In a television's power supply, the switching chip and the output rectifier each need cooling without a fan. One design serves both, so 200,000 are needed a year for 100,000 sets.

- Heat: about 5 W each (the rectifier passes 6.25 A at some 0.8 V). The sink may run 65 K above the air near it.
- The chip stands on the circuit board with its flat back against the sink. Its M3 x 6 screw sits 17.5 mm above the board and passes a tab 1.6 mm thick. The switching chip's tab is live with the mains; the rectifier's is insulated.
- Two M3 x 6 screws come up through the 1.6 mm board, 20 mm to either side of the chip and 16 mm behind its back face.
- The housing leaves 39 mm above the board.
- The board stands upright in use, and air rises along the line that joins the two board screws.

Rising air sets the direction of the fins: they run the full length, along the line of the board screws, so the channels stand upright in use. A constant section like that is an extrusion, sawn to 60 mm and drilled, in aluminium 6063-T6 with a black anodised surface that radiates well.

The section is an L with walls of 4 mm, 32 mm high and 28 mm deep. The upright takes the chip and the foot takes the board screws. Four millimetres gives an M3 thread its hold, and the 4.4 mm of screw that is left after tab or board fills it. Three fins of 1.8 mm reach back from the upright, with gaps of 7.5 mm that let air through freely. The chip's screw comes out in one of these gaps, clear of the fins.

The switching chip makes its sink live, and the sink's screws too, for anodising is no insulation to rely on. Nobody may touch them while the set is plugged in or the supply's capacitors still hold charge, and a warning printed on the board beside the sink should say so.

The surface open to the air is about 130 cm², with the sawn ends but without the foot's underside and the chip's seat. At 6 W/m²K, 5 W raises it by some 64 K, inside the limit by only 1 K, so both sinks must be measured in a closed set at full load before the die is ordered.

The model, in CadQuery:

```python
"""Heat sink."""

import cadquery as cq


def pairs(*places):
    """Each place, and its mirror image on the other side."""
    return [(side * x, *rest) for x, *rest in places for side in (-1, 1)]


SINK_L = 60
SINK_H = 32
SINK_W = 28
SINK_BASE = 4
SINK_FIN = 1.8
SINK_FINS = 3
TAB_HOLE_Z = 17.5
SINK_SCREWS = pairs((20, 16))


def sink_section():
    """(y, z) round the profile: a foot on the board, an upright for the chip, and fins."""
    gap = (SINK_H - SINK_BASE) / SINK_FINS - SINK_FIN
    points = [(0, SINK_H), (0, 0), (SINK_W, 0)]
    for k in range(SINK_FINS):
        z = SINK_BASE + k * (gap + SINK_FIN)
        points += [(SINK_W, z), (SINK_BASE, z), (SINK_BASE, z + gap), (SINK_W, z + gap)]
    return points + [(SINK_W, SINK_H)]


section = sink_section()
length = SINK_L
screws = SINK_SCREWS

screw_holes = cq.Workplane("XY").pushPoints(screws).circle(3 / 2).extrude(SINK_BASE)
tab_hole = cq.Workplane("XZ").center(0, TAB_HOLE_Z).circle(3 / 2).extrude(-SINK_BASE)

sink = (
    cq.Workplane("YZ")
    .polyline(section)
    .close()
    .extrude(length / 2, both=True)
    .cut(screw_holes)
    .cut(tab_hole)
)

result = sink
```
